- Carries the shaft, bearings and sensor of an optical encoder on the back of a motor. One count is about 1 µm at the disc's track. 2,000 a year, up to 98 °C.
- Datum: motor's seat face and axis; z rearward.
- Motor: 50 mm bore; three M3 threads on a 66 mm circle at 0, 120 and 240 degrees; a 3 mm dowel on that circle at 60 degrees, standing out 3 mm.
- A 15 mm coupling reaches to z = 6. Its set screw at z = 3 is turned from the side, at 180 degrees, after mounting.
- Two bearings, 8 x 16 x 5 mm, need light axial preload. The rear one ends at z = 22, level with the sensor board.
- Board: M2 screws at (±9.5, -15). Dust ring: three M2.5 screws on a 63 mm circle, from 60 degrees.
- The cover leaves 77 mm across.

Run-out here becomes angle error, so the pilot, seat face and bearing bore have to be true to each other. I turn all three from 6061 bar, then mill the key slot, drill and tap.

A 49.92 mm pilot, 3 mm long, enters the motor's bore. The body is 73 mm across and 22 long; its rear face carries board and dust ring directly.

Both bearings share one 16.02 mm bore, so their seats cannot be out of line. The rings have 0.02 mm of play in it, so the shaft has to be in both while the bond sets. It is 13 mm deep: two bearings of 5, a 2 mm spacer and 1 mm for a wave washer that preloads them while the rings are bonded in. A 1 mm lip with a 14 mm hole stops the front one.

In front of the lip a 40 mm room takes the coupling and leaves 2 mm behind it. A slot 6 mm wide, open at the seat face, lets the key reach the set screw.

CAD program (CadQuery, mm):

```python
"""Encoder housing."""

import math
import cadquery as cq

PITCH = {2: 0.4, 2.5: 0.45, 3: 0.5, 4: 0.7, 5: 0.8, 6: 1, 8: 1.25, 10: 1.5, 20: 2.5}  # ISO 261 coarse
TAP_DRILL = {2: 1.6, 2.5: 2.05, 3: 2.5, 4: 3.3, 5: 4.2, 6: 5, 8: 6.8, 10: 8.5, 20: 17.5}
CLEAR = {2: 2.2, 2.5: 2.9, 3: 3.4, 4: 4.5, 5: 5.5, 6: 6.6, 8: 9, 10: 11}  # ISO 273
SMALL_BEARING = (8, 16, 5, 10.6, 13.8)  # 688-ZZ
ENCODER_SCREWS = 3
ENCODER_CIRCLE = 66
ENCODER_D, ENCODER_L, ENCODER_PILOT_D, ENCODER_PILOT_L = 73, 22, 49.92, 3  # the pilot enters the motor's 50 mm bore
ENCODER_ROOM_D, ENCODER_ROOM_L, ENCODER_LIP, KEY_SLOT_W = 40, 8, 1, 6  # a key reaches the coupling through the slot
ENCODER_DOWEL_HOLE = (3.1, 4)
RING_CIRCLE = 63
RING_TURN = 60
RING_THREAD = 7
DETECTOR_SCREWS, DETECTOR_THREAD = ((-9.5, -15), (9.5, -15)), 5


def polar(r, angle):
    return (r * math.cos(math.radians(angle)), r * math.sin(math.radians(angle)))


def circle_of(diameter, count, first=0):
    return [polar(diameter / 2, first + 360 * k / count) for k in range(count)]


def chamfered(profile):
    """A turned contour of (radius, z) corners; a third number is that corner's chamfer."""
    points = []
    for k, corner in enumerate(profile):
        if len(corner) == 2:
            points.append(corner)
            continue
        for other in (profile[k - 1], profile[(k + 1) % len(profile)]):
            share = corner[2] / math.dist(corner[:2], other[:2])
            points.append(tuple(corner[i] + (other[i] - corner[i]) * share for i in (0, 1)))
    return points


def turned(profile):
    return cq.Workplane("XZ").polyline(chamfered(profile)).close().revolve(360, (0, 0, 0), (0, 1, 0))


def drill_depth(size, thread):
    return thread + 3 * PITCH[size]


def drilled(diameter, depth):
    """A blind hole down from z = 0, with the drill's point."""
    return turned([(0, 0), (diameter / 2, 0), (diameter / 2, -depth), (0, -depth - 0.3 * diameter)])


def tapped(size, thread, mouth=0):
    """A blind metric thread down from z = 0, with its tap drill and countersink."""
    core, depth, mouth = TAP_DRILL[size] / 2, drill_depth(size, thread), mouth or size + 0.6
    return turned([(0, 0), (mouth / 2, 0), (size / 2, (size - mouth) / 2), (size / 2, -thread), (core, -thread), (core, -depth), (0, -depth - 0.6 * core)])


ENCODER_HOLES = circle_of(ENCODER_CIRCLE, ENCODER_SCREWS)
ENCODER_DOWEL_AT = polar(ENCODER_CIRCLE / 2, 180 / ENCODER_SCREWS)
RING_SCREWS = circle_of(RING_CIRCLE, 3, RING_TURN)
ENCODER_SEAT_D, ENCODER_LIP_D = SMALL_BEARING[1] + 0.02, SMALL_BEARING[1] - 2  # the rings are bonded in while the wave washer preloads them
ENCODER_FRONT = [(ENCODER_ROOM_D / 2, -ENCODER_PILOT_L), (ENCODER_PILOT_D / 2, -ENCODER_PILOT_L, 0.5), (ENCODER_PILOT_D / 2, 0), (ENCODER_D / 2, 0, 0.3), (ENCODER_D / 2, ENCODER_L, 0.3)]
ENCODER_POCKET = [(ENCODER_D / 2, ENCODER_L), (ENCODER_SEAT_D / 2, ENCODER_L, 0.3), (ENCODER_SEAT_D / 2, ENCODER_ROOM_L + ENCODER_LIP), (ENCODER_LIP_D / 2, ENCODER_ROOM_L + ENCODER_LIP), (ENCODER_LIP_D / 2, ENCODER_ROOM_L)]

key_slot = (
    cq.Workplane("XY", origin=(-ENCODER_D / 2, 0, -ENCODER_PILOT_L))
    .rect(ENCODER_D, KEY_SLOT_W)
    .extrude(KEY_SLOT_W + ENCODER_PILOT_L)
)
dowel_hole = drilled(*ENCODER_DOWEL_HOLE).rotate((0, 0, 0), (1, 0, 0), 180)

housing = (
    turned([*ENCODER_FRONT, *ENCODER_POCKET[1:], (ENCODER_ROOM_D / 2, ENCODER_ROOM_L)])
    .cut(key_slot)
    .copyWorkplane(cq.Workplane("XY", origin=(0, 0, ENCODER_L)))
    .pushPoints(ENCODER_HOLES)
    .hole(CLEAR[3])
    .cut(dowel_hole.translate((*ENCODER_DOWEL_AT, 0)))
)
for p in RING_SCREWS:
    housing = housing.cut(tapped(2.5, RING_THREAD).translate((*p, ENCODER_L)))
for p in DETECTOR_SCREWS:
    housing = housing.cut(tapped(2, DETECTOR_THREAD).translate((*p, ENCODER_L)))

result = housing
```
